Three gear shafts in a model tank's reduction box need support at their outer ends. From the output axis, rearward and up positive, they lie at (-18.2, 9.3), (-37.4, 9.3) and (-54.9, 22.0) mm, each in a flanged ball bearing 8 mm outside. The output shaft, 9.4 mm across here, has its own bearings elsewhere and must pass without touching. Three spacers with M3 threads at (-27, 29), (-75, -1) and (-79, 25) mm carry the part. The tank has a left and a right gearbox, mirror images of each other but for the motor's place, and one part should serve both. The most loaded bearing takes 45 N. Dusty use; 6,000 a year.

A flat plate can be turned over, so one part serves both gearboxes if neither face differs. The three bearing seats therefore get a 0.2 mm lead-in on both faces, and nothing is bent.

The plate is 1.5 mm DC01. Less the lead-ins, 1.1 mm of seat remains, and 45 N / (8 x 1.1) is 5 MPa.

The laser cuts the seats 0.4 mm small, and a reamer brings them to 7.99 mm, a light press fit for the bearings. The spacer holes are 3.2 mm. The output shaft passes through 11 mm, with 0.8 mm all round, so the plate cannot load it as a third support.

The outline, 94 by 46.5 mm, follows the shafts and spacers with rounded corners. Blackening protects it without adding thickness in the seats.

CAD program (CadQuery, mm):

```python
"""Outer plate. x runs rearward and y, the tank's z, runs up. The origin is the tank's: the output axis lies at SPROCKET."""

import math
import cadquery as cq

BEARING_PRESS = 0.01
SPROCKET = (198, 53)
STAGES = ((0.6, 24, 48), (0.6, 16, 48), (0.8, 12, 39))  # module, pinion, wheel
STAGE_ANGLES = (144, 180, 153)  # where each pinion lies from its wheel
PLATE_T = 1.5
PLATE_BOTTOM = 44.5
SPACERS = ((171, 82), (123, 52), (119, 78))
OUTPUT_COLLAR = 9.4
BEARINGS = {"gear": (4, 8, 3, 9.2, 0.6)}  # MF84


def polar(centre, radius, degrees):
    return centre[0] + radius * math.cos(math.radians(degrees)), centre[1] + radius * math.sin(math.radians(degrees))


def gear_axes():
    """The three reduction shafts and the output."""
    axes = [SPROCKET]
    for (module, pinion, wheel), angle in zip(STAGES[::-1], STAGE_ANGLES[::-1]):
        axes = [polar(axes[0], module * (pinion + wheel) / 2, angle), *axes]
    return axes


def bearing_seat(kind):
    return BEARINGS[kind][1] - BEARING_PRESS


# Corners (x, z, radius) of the plate
PLATE_OUTLINE = [
    (207, PLATE_BOTTOM, 5), (207, 62, 12), (192, 78, 25), (174, 87.5, 7), (162, 84, 5),
    (154, 91, 12), (136, 91, 12), (129, 84, 5),
    (114, 86, 5), (113, 47, 4), (117, PLATE_BOTTOM, 2),
]

OUTER_LEAD_IN = 0.2  # on both faces, for the plate serves either side

# Plate with its bearing seats
plate = (
    cq.Workplane("XY")
    .polyline([corner[:2] for corner in PLATE_OUTLINE])
    .close()
    .pushPoints(gear_axes()[:3])
    .circle(bearing_seat("gear") / 2)
    .extrude(PLATE_T)
    .edges("%CIRCLE")
    .chamfer(OUTER_LEAD_IN)
)

for x, y, radius in PLATE_OUTLINE:
    plate = plate.edges(cq.selectors.NearestToPointSelector((x, y, PLATE_T / 2))).fillet(radius)

# Plain holes
plate = (
    plate.faces(">Z")
    .workplane(origin=(0, 0, 0))
    .pushPoints(SPACERS)
    .hole(3.2)
    .pushPoints([SPROCKET])
    .hole(OUTPUT_COLLAR + 1.6)
)

result = plate
```
